Under a barber chair's seat, a locking gas spring holds the backrest. Its front end needs an anchor on the seat frame, and the same anchor must limit the travel of the release finger. Datum: the spring's front pivot; the seat faces forward.

- The frame's steel top plate has its underside 26 mm above the pivot and its front edge 15 mm ahead of it.
- The spring's forked head has a 10.3 mm slot and takes a 10 mm pivot screw. It pushes forward with up to 1.7 kN.
- The spring's release lever moves in the slot's plane. It turns on a pin 27 mm behind and 8 mm below the pivot, and reaches to a tail 2 mm behind and 31 mm below.
- The finger, 10 mm thick and in the same plane, turns on a shaft 155 mm behind and 42 mm below. Its toe reaches 170 to 180 mm forward of the shaft, from 12 mm below to 7 mm above the shaft's axis.
- The finger must stop at rest and after 7° upward, against 270 N.
- 1,200 a year.

Everything happens in one plane, so one flat plate can do both jobs. I laser cut it from 10 mm S355, weld its top edge under the plate and zinc plate it with the frame. Hot-rolled sheet of this size may run 0.3 mm or more too thick and would then jam in the 10.3 mm fork. The sheet for this part must therefore measure 10.2 mm at most; about 0.02 mm of zinc still leaves it free.

The spring's 1.7 kN acts 26 mm below the weld. On the 25 mm wide root that is 44 Nm, or about 42 MPa. The pivot hole is 10.3 mm.

Below the pivot the plate becomes a hook. It passes ahead of the finger's toe and turns back under it, leaving a notch. The notch's floor, 54 mm below the pivot, carries the toe at rest. Its roof, 13 mm below, meets the toe after 7°. A hard pull on the hand lever therefore ends in this plate and not in the spring's valve. Behind the hook the notch is open, which leaves the release lever free to swing.

The part in CadQuery (millimetres):

```python
"""Spring lug."""

import math

import cadquery as cq

SEAT_Z = 455
TUBE_H = 25
PLATE_T = 8
PLATE_Z = SEAT_Z - TUBE_H - PLATE_T
PIVOT_D = 10
SPRING_FRONT = (-240, 396)
LUG_T = 10
LEVER = (-85, 354)
LEVER_PULL = 7
FINGER_L, FINGER_TOE, FINGER_SOLE = 180, 7, -12  # the finger lifts the tail of the gas spring's release lever, straight under the pivot; its toe travels in a notch of the lug


def swung(point, angle):
    """A point of the side view, turned the way the back reclines."""
    (x, y), a = point, math.radians(angle)
    return x * math.cos(a) + y * math.sin(a), y * math.cos(a) - x * math.sin(a)


NOTCH_TOP, NOTCH_FLOOR = (LEVER[1] - SPRING_FRONT[1] + z for z in (swung((-FINGER_L, FINGER_TOE), LEVER_PULL)[1], FINGER_SOLE))

# corners of the outline: x, y, radius
corners = [
    (-13, PLATE_Z - SPRING_FRONT[1], 0),
    (-42, -4, 20),
    (-42, NOTCH_FLOOR - 12, 8),
    (-16, NOTCH_FLOOR - 12, 2),
    (-16, NOTCH_FLOOR, 0),
    (-29, NOTCH_FLOOR, 2),
    (-29, NOTCH_TOP, 2),
    (12, NOTCH_TOP, 11),
    (12, PLATE_Z - SPRING_FRONT[1], 0),
]

lug = cq.Workplane("XY").polyline([(x, y) for x, y, r in corners]).close().extrude(LUG_T)
for x, y, r in corners:
    if r:
        lug = lug.edges("|Z").edges(cq.selectors.NearestToPointSelector((x, y, LUG_T / 2))).fillet(r)

# pivot hole
result = lug.faces(">Z").workplane(origin=(0, 0, 0)).hole(PIVOT_D + 0.3)
```
